A circuit board hangs face down over the metal floor of a small servo housing. Vibration or a bent leg must not let it short to that floor.

- Floor: flat, 21.4 x 10.4 mm with R3.6 corners and upright walls.
- Board: 20.6 x 9.6 mm with R3.2 corners, centred, 1.8 mm above the floor. Its tallest parts hang 1.3 mm down; soldered legs reach to 1.2 mm above the floor.
- Keep at least 0.4 mm of air under the tallest part.
- At most 8.4 V, near a warm motor.
- It is laid in by hand and must stay put.
- 5,000 a year, at next to no cost.

Only 0.5 mm separates the tallest parts from the floor, and 0.4 must stay air, so the barrier has to be a film. PET of 0.05 mm leaves 0.45 and is ample for 8.4 V.

The sheet is 21.0 x 10.0 mm with R3.4 corners. It reaches 0.2 mm beyond the board on every side, so each part and leg has film under it. It also stays 0.2 mm short of the walls, so it lies flat without riding up them.

It is glued to the floor. The outline is a plain rounded rectangle with no holes, cut in one stroke on a steel-rule die. It fits either way round, so it can't be laid in wrongly.

The part in CadQuery (millimetres):

```python
"""Insulator."""

import cadquery as cq

BOARD_L = 20.6
BOARD_W = 9.6
BOARD_R = 3.2
INSULATOR_T = 0.05
INSULATOR_RIM = 0.2

result = (
    cq.Workplane("XY")
    .rect(BOARD_L + 2 * INSULATOR_RIM, BOARD_W + 2 * INSULATOR_RIM)
    .extrude(INSULATOR_T)
    .edges("|Z")
    .fillet(BOARD_R + INSULATOR_RIM)
)
```
